Wanted: the large pulley of a 2:1 belt drive that positions a robot arm. The belt is AT5, 16 mm wide, and its flanged drive pulley has 30 teeth. Peak torque is 20 N m, with frequent reversals; tooth play over 0.01 mm would show at the arm's hand.

Datum: the teeth's lower end, on the axis, in mm. The shaft's flat end comes from above at z 15, with a 47.99 mm spigot, six M4 threads on a 41 circle from 0°, 10 deep, and a 4 mm dowel on the same circle at 30°, standing 8 proud. Underneath hangs a sensor flag, 1.52 thick: three M3 on a 60 circle from 0°, and 3 mm dowels on it at 60° and 200°, which must not fall out. The forks of the sensors round the flag are 13.4 high and reach in to radius 40; the sensors' posts stand beside the teeth, from radius 50.5 out. A nut 32 across stands in the middle. Air side; 120 a year.

Twice 30 teeth makes 60. For no play, the grooves have the belt tooth's own shape. I buy hobbed aluminium stock and turn it true to its teeth, which saves a cutter and a machine for 120 a year. The toothed width is 18 mm for a 16 mm belt; the drive pulley's flanges guide it.

A 48 mm recess, 3 mm deep, centres the pulley on the spigot with 0.01 mm of play, so tension stays even round a turn. The dowel enters a radial slot and cannot pull the pulley off centre.

The flag sits on a 70 mm boss, 8 mm below the teeth. The forks then pass 2 mm under the teeth and 5 mm outside the boss. A 52 mm bore in the boss hides the M4 heads, and the 33 mm bore clears the nut. The flag dowels hang mouth down, so their holes are reamed to 2.98 mm to grip them.

CAD program (CadQuery, mm):

```python
"""Shaft pulley. Turned from hobbed pulley stock; z = 0 is the teeth's lower end."""

import math
import cadquery as cq

PITCH = {3: 0.5, 4: 0.7, 5: 0.8, 6: 1.0, 8: 1.25}
TAP_DRILL = {3: 2.5, 4: 3.3, 5: 4.2, 6: 5.0, 8: 6.8}
CLEAR = {3: 3.4, 4: 4.5, 5: 5.5, 6: 6.6, 8: 9.0}
TAP_RUN_OUT = 3  # pitches drilled past a blind thread
DRILL_POINT = 118
DOWEL_SLOT_RUN = 0.6
MILLED_SLOT_PLAY = 0.05
LEAD_IN, EDGE = 0.5, 0.3
FACE_PCD = 41
FACE_DOWEL_ANGLE = 30
FACE_DOWEL, DOWEL_SEAT = (4, 16), 8  # the dowel is shut in between the shaft's blind hole and the pulley's blind slot
BELT_PITCH = 5
CORD_RISE = 0.61
TOOTH_H, TOOTH_TIP_W, TOOTH_FLANK, TOOTH_R, LAND_R = 1.2, 2.5, 25, 0.4, 0.6  # AT5; the zero-gap groove is the belt's own tooth, with rounded lands
BIG_TEETH = 60
BIG_D = round(BIG_TEETH * BELT_PITCH / math.pi - 2 * CORD_RISE, 2)
PULLEY_W, PULLEY_PILOT_D, PULLEY_RECESS, PULLEY_BORE = 18, 48, 3, 33
PULLEY_WEB = PULLEY_W - PULLEY_RECESS
PULLEY_DOWEL_SEAT = FACE_DOWEL[1] - DOWEL_SEAT + 0.4
BOSS_D, BOSS_H, BOSS_BORE, BOSS_WEB = 70, 8, 52, 2  # under a shaft pulley: it holds the home flag clear of the belt
FLAG_PCD = 60
FLAG_TAP = 8
FLAG_DOWEL_ANGLES = (60, 200)
SMALL_DOWEL = (3, 10)
FLAG_DOWEL_SEAT = 8
FLAG_DOWEL_PRESS = 0.02  # the flag's dowels hang with nothing under them, so their seats in the pulley are reamed under size
FLAG_DOWEL_BORE = SMALL_DOWEL[0] - FLAG_DOWEL_PRESS


def polar(r, angle):
    return r * math.cos(math.radians(angle)), r * math.sin(math.radians(angle))


def bolt_circle(pcd, count, start=0):
    return [polar(pcd / 2, start + k * 360 / count) for k in range(count)]


def contour(corners):
    """The (radius, z) points of a turned outline. A corner is (diameter, z) or (diameter, z, chamfer)."""
    plain = [(c[0] / 2, c[1]) for c in corners]
    points = []
    for k, (corner, here) in enumerate(zip(corners, plain)):
        if len(corner) == 2:
            points.append(here)
            continue
        for other in (plain[k - 1], plain[(k + 1) % len(plain)]):
            share = corner[2] / math.dist(here, other)
            points.append(tuple(a + (b - a) * share for a, b in zip(here, other)))
    return points


def turned(corners):
    """The solid turned about the z axis from an outline's corners."""
    return cq.Workplane("XZ").polyline(contour(corners)).close().revolve(360, (0, 0, 0), (0, 1, 0))


def point_length(d):
    return d / 2 / math.tan(math.radians(DRILL_POINT / 2))


def drilled_depth(size, depth):
    return depth + TAP_RUN_OUT * PITCH[size]


def blind_hole(d, depth, core, core_depth):
    """A tapped or reamed hole of diameter d, over a deeper core hole that ends in the drill's point. It runs up from z = 0."""
    return turned([(0, 0), (d, 0), (d, depth), (core, depth), (core, core_depth), (0, core_depth + point_length(core))])


def tapped_hole(size, depth):
    return blind_hole(size, depth, TAP_DRILL[size], drilled_depth(size, depth))


def dowel_hole(d, depth):
    """On the mill the reamer stops 1 short of the drill's full diameter."""
    return blind_hole(d, depth, round(d - 0.2, 1), depth + 1)


def tooth_corners(rise):
    """An AT5 tooth that points to -x, its root on x = 0 and its flanks carried on by rise."""
    root = TOOTH_TIP_W / 2 + (TOOTH_H + rise) * math.tan(math.radians(TOOTH_FLANK))
    return [(rise, root), (-TOOTH_H, TOOTH_TIP_W / 2), (-TOOTH_H, -TOOTH_TIP_W / 2), (rise, -root)]


def belt_tooth(rise):
    corners = tooth_corners(rise)
    return cq.Sketch().polygon(corners + corners[:1]).vertices("<X").fillet(TOOTH_R).reset()


def pulley_section(d, count, start=0):
    """The section of zero-gap pulley stock, its first groove at the angle start."""
    groove = belt_tooth(1)
    section = (
        cq.Sketch()
        .circle(d / 2)
        .parray(d / 2, 0, 360, count)
        .each(lambda place: groove.moved(place), mode="s")
        .reset()
        .vertices()
        .filter(lambda v: abs(math.hypot(v.X, v.Y) - d / 2) < 1e-3)
        .fillet(LAND_R)
        .reset()
    )
    return section.moved(cq.Location(cq.Vector(0, 0, 0), cq.Vector(0, 0, 1), start))


FACE_DOWEL_AT = polar(FACE_PCD / 2, FACE_DOWEL_ANGLE)
SHAFT_PULLEY_OUTSIDE = [(BOSS_D, -BOSS_H, EDGE), (BOSS_D, 0), (BIG_D + 1, 0), (BIG_D + 1, PULLEY_W)]
SHAFT_PULLEY_INSIDE = [(PULLEY_PILOT_D, PULLEY_W, LEAD_IN), (PULLEY_PILOT_D, PULLEY_WEB), (PULLEY_BORE, PULLEY_WEB), (PULLEY_BORE, -BOSS_WEB),
                       (BOSS_BORE, -BOSS_WEB), (BOSS_BORE, -BOSS_H, EDGE)]
BIG_START = 180 / BIG_TEETH  # the first groove's angle: half a pitch, so a land lies at 0°
FLAG_DOWELS = [polar(FLAG_PCD / 2, a) for a in FLAG_DOWEL_ANGLES]
SLOT_W = FACE_DOWEL[0] + MILLED_SLOT_PLAY

web = cq.Workplane("XY", origin=(0, 0, PULLEY_WEB))

pulley = (
    cq.Workplane("XY", origin=(0, 0, -BOSS_H))
    .placeSketch(pulley_section(BIG_D, BIG_TEETH, BIG_START))
    .extrude(BOSS_H + PULLEY_W)
    .intersect(turned(SHAFT_PULLEY_OUTSIDE + SHAFT_PULLEY_INSIDE))
    .copyWorkplane(web)
    .polarArray(FACE_PCD / 2, 0, 360, 6)
    .hole(CLEAR[4])
    .copyWorkplane(web)
    .pushPoints([FACE_DOWEL_AT])
    .slot2D(DOWEL_SLOT_RUN + SLOT_W, SLOT_W, FACE_DOWEL_ANGLE)
    .cutBlind(-PULLEY_DOWEL_SEAT)
)
for x, y in bolt_circle(FLAG_PCD, 3):
    pulley = pulley.cut(tapped_hole(3, FLAG_TAP).translate((x, y, -BOSS_H)))
for x, y in FLAG_DOWELS:
    pulley = pulley.cut(dowel_hole(FLAG_DOWEL_BORE, FLAG_DOWEL_SEAT).translate((x, y, -BOSS_H)))

result = pulley
```
